On the back of a glove's wrist, a flat box holds an air distributor, and this is the box's outer half. The datum is the middle of its joint with the base, whose rim is 80 x 32 mm. The distributor's rail, 8.8 mm across and 68 mm long, lies in the joint plane at y = -8. Tubes of 6 mm leave toward +y at x = ±9.1 and ±27.3 and then curve aside, by up to 3 mm at the wall; one more leaves toward -y at x = 14, over a 4.5 mm barb shank, and may be pulled with 15 N. The base has sockets 5.4 mm wide and 1 mm deep at (±35.9, 3), each with a 2.5 mm hole for a 2.2 mm screw from beneath, whose point ends 4.2 mm above the joint. Two 2.2 mm screws, 13 mm long with 4.2 mm heads, pass through at (±18.2, 9) into a keeper in the wrist band. Its wrist side lies 10.9 mm below the joint, and their points must stay inside it. A 0.3 mm film covers the face. 20,000 a year.

The rail reaches 4.4 mm above the joint. With 0.8 mm of air, a 1.5 mm wall and the 0.3 mm film, the cover stands 7 mm high, which keeps the box flat on the wrist. I mould it in ABS and part it at the joint plane, so that every tube opening is an open notch and needs no slide.

The four outlet notches are 11 mm wide, which gives the 6 mm tubes 2.5 mm each way; the one that curves most will bear on its notch's edge. The single one is a tight 5.7 mm round: it pinches its tube onto the barb's shank and takes the pull.

Bosses at (±35.9, 3) have pilots for the base's screws, and their ends locate in its sockets. The screws to the wrist band sit in 4.6 mm wells, their heads well below the face. The wells' floors lie 3.4 mm above the joint, so the points end 9.6 mm below it, 1.3 mm inside the keeper. A recess 0.3 mm deep lets the film lie flush over them.

Two ribs cradle the rail near its ends.

The part in CadQuery (millimetres):

```python
"""Manifold cover, drawn face down: the joint, which is the tubes' plane, is at z = 0, and the face at z = -7."""

import math
import cadquery as cq

INNER_R = 0.5
PIN_DRAFT = 0.7
MANIFOLD_EDGE = [(-37, -16, 6), (37, -16, 6), (41, -2, 40), (39, 13, 7), (0, 16, 140), (-39, 13, 7), (-41, -2, 40)]
MANIFOLD_WALL, MANIFOLD_DRAFT = 1.8, 2
COVER_H = 7
MANIFOLD_SCREWS = [(-35.9, 3), (35.9, 3)]
KEEPER_Y = 9
KEEPER_HEAD = -3.4
WELL_FLOOR = 1.5
FACE_INSET = 2.4
FACE_T = 0.3
RAIL_Y = -8
RAIL_D = 8.8
RAIL_L = 68
OUTLET_PITCH = 18.2
OUTLETS = [(k - 1.5) * OUTLET_PITCH for k in range(4)]
KEEPER_SCREWS = [(side * OUTLET_PITCH, KEEPER_Y) for side in (-1, 1)]
HOSE_PORT = 14
RAIL_CRADLES = (1 - RAIL_L / 2, RAIL_L / 2 - 1)
NOTCH_W, NOTCH_H = 11, 6.4
PINCH_D = 5.7  # base and cover pinch the single tube toward -y onto its barb's shank, and take its pull
SEAT_PLAY = 0.15
RIB_T, RIB_DRAFT = 1.2, 0.5
SMALL_SCREW = 2.2


def course(corners):
    """Lines through the corners, each rounded by its radius."""
    wire = cq.Wire.makePolygon([cq.Vector(x, y, 0) for x, y, _ in corners], close=True)
    for x, y, r in corners:
        corner = min(wire.Vertices(), key=lambda v: (v.Center() - cq.Vector(x, y, 0)).Length)
        wire = wire.fillet2D(r, [corner])
    return wire


def face_outline(inset=0.0):
    outline = cq.Workplane("XY", obj=course(MANIFOLD_EDGE)).toPending()
    return outline.offset2D(-inset) if inset else outline


def turned(profile):
    """A solid of revolution from corners (radius, height), about Z."""
    return cq.Workplane("XZ").polyline(profile).close().revolve(360, (0, 0), (0, 1))


def cored(d, length):
    """A moulded hole that widens along z with its pin's draft."""
    return turned([(0, 0), (d / 2, 0), (d / 2 + length * math.tan(math.radians(PIN_DRAFT)), length), (0, length)])


def manifold_room(height):
    return (
        face_outline(MANIFOLD_WALL)
        .extrude(-(height - MANIFOLD_WALL), taper=MANIFOLD_DRAFT)
        .faces("<Z").edges().fillet(INNER_R)
    )


def manifold_notches(length=10):
    outlets = (
        cq.Workplane("XZ", origin=(0, KEEPER_Y, 0))
        .pushPoints([(x, 0) for x in OUTLETS])
        .slot2D(NOTCH_W, NOTCH_H)
        .extrude(-length)
    )
    hose = cq.Workplane("XZ", origin=(HOSE_PORT, -KEEPER_Y, 0)).circle(PINCH_D / 2).extrude(length)
    return outlets, hose


def manifold_shell(height, edge):
    """Half of the housing, from the tubes' plane down, with its notches, the distributor's cradles, and the ribs that tie its bosses to the wall."""
    ribs = [((x, RAIL_Y - 0.5), (RIB_T + 0.1, RAIL_D + 3.8)) for x in RAIL_CRADLES]
    ribs += [((x, y + 3), (RIB_T + 1, 3.4)) for x, y in KEEPER_SCREWS]
    ribs += [((x + math.copysign(2, x), y), (2, RIB_T + 1)) for x, y in MANIFOLD_SCREWS]
    shell = (
        face_outline()
        .extrude(-height, taper=MANIFOLD_DRAFT)
        .faces("<Z").edges().fillet(edge)
        .cut(manifold_room(height))
    )
    for (x, y), size in ribs:
        rib = cq.Workplane("XY", origin=(x, y, 1 - height)).rect(*size).extrude(height - 1, taper=RIB_DRAFT)
        shell = shell.union(rib)
    rail = cq.Workplane("YZ", origin=(-RAIL_L / 2, RAIL_Y, 0)).circle(RAIL_D / 2 + SEAT_PLAY).extrude(RAIL_L)
    shell = shell.cut(rail)
    for notch in manifold_notches():
        shell = shell.cut(notch)
    return shell


def screw_well(bore, floor, top):
    """A cup that is open at the top, on a pillar that stands on the tubes' plane; and its hollow."""
    r, under = bore / 2, floor - math.copysign(WELL_FLOOR, floor)
    inside = top - math.copysign(WELL_FLOOR, top)
    return (turned([(0, 0), (2.6, 0), (2.7, under), (r + 1.2, under), (r + 1.35, inside), (0, inside)]),
            turned([(0, 0), (1.25, 0), (1.25, floor), (r, floor), (r + 0.1, top), (0, top)]))


post, well = screw_well(4.6, KEEPER_HEAD, -COVER_H)
boss = turned([(0, -COVER_H + 1), (2.65, -COVER_H + 1), (2.5, 0.7), (2.2, 1), (0, 1)])  # its end pilots in the base
pilot = cored(0.8 * SMALL_SCREW - 0.15, COVER_H).translate((0, 0, MANIFOLD_WALL - COVER_H))

cover = manifold_shell(COVER_H, 1.5)
cover = cover.cut(face_outline(FACE_INSET).extrude(FACE_T).translate((0, 0, -COVER_H)))
for x, y in KEEPER_SCREWS:
    cover = cover.union(post.translate((x, y, 0))).cut(well.translate((x, y, 0)))
for x, y in MANIFOLD_SCREWS:
    cover = cover.union(boss.translate((x, y, 0))).cut(pilot.translate((x, y, 0)))

result = cover
```
